This piece ties a servo motor to its gearbox and holds the front bearing; z = 0 is the mounting face, z runs into the motor, and the outline is 114 mm square. The gearbox has a 110 mm bore, 5 deep, and M8 screws on a 130 mm circle at 45°, while the motor's body begins at z = 12.7 with a 98 H7 bore, M5 threads at (−34.5, 50) and its quarter turns, and a 4 mm dowel at (−30, −47) that stands out 4. Inside sit a 42 × 7 shaft seal from z = −3.5, a shaft circlip 33 across just ahead of the bearing, and a 52 × 15 bearing from z = 7, clamped from behind by a plate with M4 screws on a 62 mm circle; it brings 772 N radially and 450 N toward the gearbox, the joint to the body must keep out water jets, and 800 are needed a year.

At 800 a year a casting tool is hard to repay, so the flange is milled from 6061-T6 plate and turned on both sides.

A pilot 110 mm across and 3.5 high centres it in the gearbox and holds the seal flush. Behind the seal a 36 mm throat lets the circlip through, and a 46 mm relief keeps the shoulder on the bearing's outer ring. The bearing's thrust goes into the shoulder at z = 7. The hub ends at z = 21.8, so the bearing stands 0.2 mm out and the plate clamps it, not the hub. The hub is 72 mm across: an M4 thread on the 62 mm circle keeps 3 mm of metal on both sides.

A spigot with a 5 mm wall and an O-ring groove enters the body. Between spigot and hub the metal is cut back to z = 9, which with the pilot leaves a 12.5 mm web. The M5 heads sink into counterbores 5.5 deep, clear of the gearbox's face.

CAD program (FreeCAD, mm):

```python
"""Front flange."""

import math
import FreeCAD as App
import Part
from FreeCAD import Vector

FRAME = 114
LEAD = 0.5  # lead-in chamfer of bores, spigots and journals
EDGE = 0.3  # broken edge
SPIGOT_L, SPIGOT_WALL, SPIGOT_PLAY = 7, 5, 0.06  # H7/f6
GLAND_AT = 2
GLAND_W = 2.65
GLAND_DEPTH = 1.5
FRONT_DOWEL = (-30, -47)
DOWEL_FREE = 4.2
DOWEL_DEPTH = 6
PITCH = {2.5: 0.45, 3: 0.5, 4: 0.7, 5: 0.8}
CLEARANCE = {3: 3.4, 4: 4.5, 5: 5.5}
POINT = 1 / math.tan(math.radians(59))  # height of a drill's point over its radius
FRONT_BEARING = (25, 33.6, 52, 15)  # 6205: bore, inner ring, outside, width
FRONT_BEARING_X = 7
SEAL_D, SEAL_W = 42, 7  # DIN 3760 A 25 x 42 x 7
CAP_CIRCLE = 62
CAP_THREAD = 10.5
CAP_NIP = 0.2  # the ring stands so far out of its seat, and is clamped even at its least width of 14.88
FLANGE_T, FLANGE_CORNER = 12.7, 5
PILOT_D, PILOT_H, PILOT_ROOT = 110, 3.5, 0.5
MOUNT_CIRCLE, MOUNT_D = 130, 9
FLANGE_SCREW_AT = (-34.5, 50)  # one of a pinwheel of four
COUNTERBORE_D, FLANGE_COUNTERBORE = 9.5, 5.5
FRONT_HUB_D, FRONT_RECESS_FLOOR = 72, 9
FRONT_HUB_END = FRONT_BEARING_X + FRONT_BEARING[3] - CAP_NIP
FRONT_THROAT_D, FRONT_RELIEF_D, FRONT_RELIEF = 36, 46, 1.5
FRONT_SEAT_D = FRONT_BEARING[2] + 0.01  # H7
FRONT_REGISTER = 98


def polar(r, angle):
    return r * math.cos(math.radians(angle)), r * math.sin(math.radians(angle))


def pinwheel(x, y):
    return [(x, y), (-y, x), (-x, -y), (y, -x)]


MOUNT_HOLES = pinwheel(*polar(MOUNT_CIRCLE / 2, 45))
FLANGE_SCREWS = pinwheel(*FLANGE_SCREW_AT)
CAP_SCREWS = pinwheel(*polar(CAP_CIRCLE / 2, 45))


def section(points):
    """Half section (radius, z) of a round piece, to be revolved about Z."""
    corners = [Vector(r, 0, z) for r, z in points]
    return Part.Face(Part.makePolygon(corners + corners[:1]))


def drilled(d, depth, mouth_d=0.0, mouth_depth=0.0):
    """A blind hole into -Z that ends in the drill's point; its first part may be wider (tapped or reamed)."""
    wide = mouth_d or d
    points = [(0, 0), (wide / 2 + EDGE, 0), (wide / 2, -EDGE)]
    points += [(wide / 2, -mouth_depth), (d / 2, -mouth_depth)] if mouth_d else []
    points += [(d / 2, -depth), (0, -depth - POINT * d / 2)]
    return section(points).revolve(Vector(0, 0, 0), Vector(0, 0, 1), 360)


def tap_drill(d, thread):
    """Diameter and depth of the drill for a blind thread of that length."""
    return round(d - PITCH[d], 2), thread + 3 * PITCH[d]


def tapped(d, thread):
    return drilled(*tap_drill(d, thread), d, thread)


def spigot(register, root, way):
    """Half section of a spigot with its O-ring groove, from its root at z outward along way."""
    r, floor = (register - SPIGOT_PLAY) / 2, register / 2 - GLAND_DEPTH
    steps = [(r, 0), (r, GLAND_AT), (floor, GLAND_AT), (floor, GLAND_AT + GLAND_W), (r, GLAND_AT + GLAND_W), (r, SPIGOT_L - 2 * LEAD), (r - LEAD, SPIGOT_L)]
    return [(radius, root + way * z) for radius, z in steps]


seat, inside = FRONT_SEAT_D / 2, FRONT_REGISTER / 2 - SPIGOT_WALL
seal_floor, relief = SEAL_W - PILOT_H, FRONT_BEARING_X - FRONT_RELIEF

flange = Part.makeBox(FRAME, FRAME, FLANGE_T, Vector(-FRAME / 2, -FRAME / 2, 0))
flange = flange.makeFillet(FLANGE_CORNER, [e for e in flange.Edges if e.BoundBox.ZLength > FLANGE_T / 2])
flange = flange.makeChamfer(EDGE, [e for e in flange.Edges if e.BoundBox.ZLength < FLANGE_T / 2])

# pilot
pilot = section([(0, 0), (0, -PILOT_H), (PILOT_D / 2 - LEAD, -PILOT_H), (PILOT_D / 2, LEAD - PILOT_H),
                 (PILOT_D / 2, 0)]).revolve(Vector(0, 0, 0), Vector(0, 0, 1), 360)
flange = flange.fuse(pilot).removeSplitter()
root = [e for e in flange.Edges if isinstance(e.Curve, Part.Circle)
        and abs(e.Curve.Radius - PILOT_D / 2) < 1e-6 and abs(e.CenterOfMass.z) < 1e-6]
flange = flange.makeFillet(PILOT_ROOT, root)

# spigot and bearing hub
hub = section([(0, FLANGE_T), *spigot(FRONT_REGISTER, FLANGE_T, 1), (FRONT_HUB_D / 2, FLANGE_T + SPIGOT_L),
               (FRONT_HUB_D / 2, FRONT_HUB_END - LEAD), (FRONT_HUB_D / 2 - LEAD, FRONT_HUB_END),
               (0, FRONT_HUB_END)]).revolve(Vector(0, 0, 0), Vector(0, 0, 1), 360)
flange = flange.fuse(hub).removeSplitter()
floor = Vector(0, 0, FRONT_RECESS_FLOOR)
recess = Part.makeCylinder(inside, FRONT_HUB_END, floor).cut(Part.makeCylinder(FRONT_HUB_D / 2, FRONT_HUB_END, floor))
flange = flange.cut(recess).removeSplitter()

# seal bore, throat and bearing seat
bore = section([(0, -PILOT_H), (SEAL_D / 2 + EDGE, -PILOT_H), (SEAL_D / 2, EDGE - PILOT_H), (SEAL_D / 2, seal_floor),
                (FRONT_THROAT_D / 2, seal_floor), (FRONT_THROAT_D / 2, relief), (FRONT_RELIEF_D / 2, relief),
                (FRONT_RELIEF_D / 2, FRONT_BEARING_X), (seat, FRONT_BEARING_X),
                (seat, FRONT_HUB_END - LEAD), (seat + LEAD, FRONT_HUB_END),
                (0, FRONT_HUB_END)]).revolve(Vector(0, 0, 0), Vector(0, 0, 1), 360)
flange = flange.cut(bore)

for x, y in CAP_SCREWS:
    flange = flange.cut(tapped(4, CAP_THREAD).translated(Vector(x, y, FRONT_HUB_END)))
for x, y in MOUNT_HOLES:
    flange = flange.cut(Part.makeCylinder(MOUNT_D / 2, FLANGE_T, Vector(x, y, 0)))
    flange = flange.cut(Part.makeCone(MOUNT_D / 2 + EDGE, MOUNT_D / 2, EDGE, Vector(x, y, 0)))
for x, y in FLANGE_SCREWS:
    flange = flange.cut(Part.makeCylinder(CLEARANCE[5] / 2, FLANGE_T, Vector(x, y, 0)))
    flange = flange.cut(Part.makeCylinder(COUNTERBORE_D / 2, FLANGE_COUNTERBORE, Vector(x, y, 0)))
flange = flange.cut(drilled(DOWEL_FREE, DOWEL_DEPTH).translated(Vector(*FRONT_DOWEL, FLANGE_T)))

result = flange.removeSplitter()
Part.show(result)
```
